A motor's steel rotor ring of 106 mm bore holds 28 equally spaced magnets, 9.5 mm wide and 2.5 mm thick, with 0.05 mm of adhesive behind them. Their upper ends are already spaced, but the lower ends can stand up to 0.6 mm to either side. This part goes in last, from below, and must bring them into place and keep them there.

Taking the ring's lower edge as zero, the magnets start 3.4 mm up. A fixed core of 50 mm radius starts at the same height and is only 0.45 mm from the magnets. The part turns at up to 4,955 rpm and must not lead flux from pole to pole. Quantity: 1,000 a year.

Steel would short the magnets' ends, so the locator is aluminium 6061-T6. It is turned from tube, parted off and then notched on the mill.

A band 3 mm high closes the ring's mouth and ends 0.4 mm inside it. From the band 28 teeth reach 2 mm up between the magnets. Each notch is 9.8 mm wide at its foot and 11 mm at its mouth, so it catches a magnet that stands 0.75 mm off, more than the 0.6 mm expected, and guides it home as the part is pushed in.

The outside is 105.9 mm, which leaves the same bond line as the magnets have. The bore is 102 mm: 1 mm clear of the core, and set back behind the magnets' faces so that it never narrows the air gap.

The model, in CadQuery:

```python
"""Magnet locator. A ring with tapered teeth that finds the magnets' lower ends and spaces them.
Its origin is the middle of its lower face, 0.4 mm above the rotor ring's lower edge; the teeth point up."""

import math
import cadquery as cq

LEAD_IN = 0.3
GLUE = 0.05  # bond line
RING_BORE = 106
POLES, MAGNET_W, MAGNET_T = 28, 9.5, 2.5
MAGNET_BACK = RING_BORE / 2 - GLUE
LOCATOR_NOTCH = (MAGNET_W + 0.3, 2, 0.6)
NOTCH_ANGLE = 60
LOCATOR_BORE, LOCATOR_T = 102, 3
LOCATOR_L = LOCATOR_T + LOCATOR_NOTCH[1]


def notch_ramp(lead):
    return lead / math.tan(math.radians(NOTCH_ANGLE / 2))


def magnet_notch(width, depth, lead):
    """A notch across the rim, about the origin; it runs down from its tapered mouth at z = 0."""
    side = [(width / 2 + lead, 0), (width / 2, -notch_ramp(lead)), (width / 2, -depth)]
    return (
        cq.Workplane("YZ")
        .polyline(side + [(-y, z) for y, z in side[::-1]])
        .close()
        .extrude(MAGNET_T, both=True)
    )


notch = magnet_notch(*LOCATOR_NOTCH).val()
notches = (
    cq.Workplane("XY", origin=(0, 0, LOCATOR_L))
    .polarArray(MAGNET_BACK, 0, 360, POLES)
    .eachpoint(lambda place: notch.moved(place), useLocalCoordinates=True)
)

locator = (
    cq.Workplane("XY")
    .circle(MAGNET_BACK)
    .extrude(LOCATOR_L)
    .faces(">Z")
    .edges()
    .chamfer(LEAD_IN)
    .faces(">Z")
    .workplane(origin=(0, 0, LOCATOR_L))
    .hole(LOCATOR_BORE)
    .cut(notches)
)

result = locator
```
